Terminal conductor of a 12 V converter: it takes the current from a cable lug outside the case to a circuit board inside. Datum: axis of the lug's bolt, underside of the conductor.
- Lug: M6 bolt; lugs up to 18 mm wide reach 12 beyond the bolt, away from the case.
- A plastic block is moulded round the conductor from 25 to 37.5 behind the bolt, and must hold it against pull.
- Board: 2 thick, its near face 21.5 above the datum. It has a slot 17.5 x 4.4, centred 44.5 behind the bolt, with its long side across the conductor. Solder must form a fillet on both faces.
- Three conductors lie side by side at 26 pitch, at least 7 apart.
- 100 A without a break, at 2.5 A/mm² or less.
- At the bolt: 190 N outward, 100 N down, 5 N·m of torque.
- Damp air outside; 18,000 a year.

Copper strip of 18 x 4 mm suits the lug, leaves 8 mm between neighbours and carries 100 A at 1.4 A/mm². At 18,000 a year it is pierced, notched, bent and cut off in a progressive die. Nickel plating guards it from damp air.

The 6.4 mm hole lies 13.5 from the tip, so the lug has full support. Half-round notches in both edges, 31.5 behind the bolt, let the moulded plastic key the bar. The neck between them is 14 x 4 mm: 1.8 A/mm², and 100 x 31.5 / 37.3 = 84 MPa under the downward load if the plastic did not help at all.

One bend, 4 mm inside radius or one thickness, turns the bar up to the board. The end narrows to a 14 mm tongue that stands 1.5 out of both faces for the fillets. Its shoulders stay 1.5 short of the board, so solder can be seen there.

CAD program (OpenSCAD, mm):

```openscad
// Busbar. The origin lies under the bolt hole; the leg rises to the board, and its tongue is soldered into a slot.

$fn = 96;

LENGTH = 220;
FRONT = -LENGTH / 2;
RAIL_Z = 48;
LAND_Z = RAIL_Z + 0.5;
BAR_W = 18;
BAR_REACH = 40;
BOLT_IN = 13.5;
LUG_HOLE = 6.4;
BAR_T = 4;
BAR_Z = 25;
BAR_BEND = 4;
TONGUE_W = 14;
TONGUE_OUT = 1.5;  // the tongue stands out of both faces of the board, for the solder's fillets
NOTCH = 4;
NOTCH_Y = FRONT + 5;  // a notch in each edge keys the bar in the insulator
BOLT_Y = FRONT - BAR_REACH + BOLT_IN;
BOARD_T = 2;
BOARD_Y = FRONT + 10;
BOARD_Z = LAND_Z;
TONGUE_Y = 8;
LEG_Y = BOARD_Y + TONGUE_Y - BOLT_Y;
LEG_Z = BOARD_Z + TONGUE_OUT - BAR_Z;
SHOULDER_Z = LEG_Z - BOARD_T - 2 * TONGUE_OUT;

inside = LEG_Y - BAR_T / 2;
outside = LEG_Y + BAR_T / 2;
eps = 0.01;

// points of an arc about the centre c, from angle a to angle b
function arc(c, r, a, b, steps = 24) =
    [for (i = [0 : steps]) let (t = a + (b - a) * i / steps) c + r * [cos(t), sin(t)]];

module side() {
    bend = [inside - BAR_BEND, BAR_T + BAR_BEND];
    polygon(concat(
        [[-BOLT_IN, 0]],
        arc(bend, BAR_BEND + BAR_T, -90, 0),
        [[outside, LEG_Z], [inside, LEG_Z]],
        arc(bend, BAR_BEND, 0, -90),
        [[-BOLT_IN, BAR_T]]
    ));
}

module hole(d) {
    translate([0, 0, -eps])
        cylinder(d = d, h = BAR_T + 2 * eps);
}

module bar() {
    difference() {
        rotate([90, 0, 90])
            linear_extrude(BAR_W, center = true)
                side();

        for (x = [-BAR_W / 2, BAR_W / 2]) {
            // shoulders beside the tongue
            translate([x - (BAR_W - TONGUE_W) / 2, inside - eps, SHOULDER_Z])
                cube([BAR_W - TONGUE_W, BAR_T + 2 * eps, LEG_Z]);

            translate([x, NOTCH_Y - BOLT_Y, 0])
                hole(NOTCH);
        }

        hole(LUG_HOLE);
    }
}

bar();
```
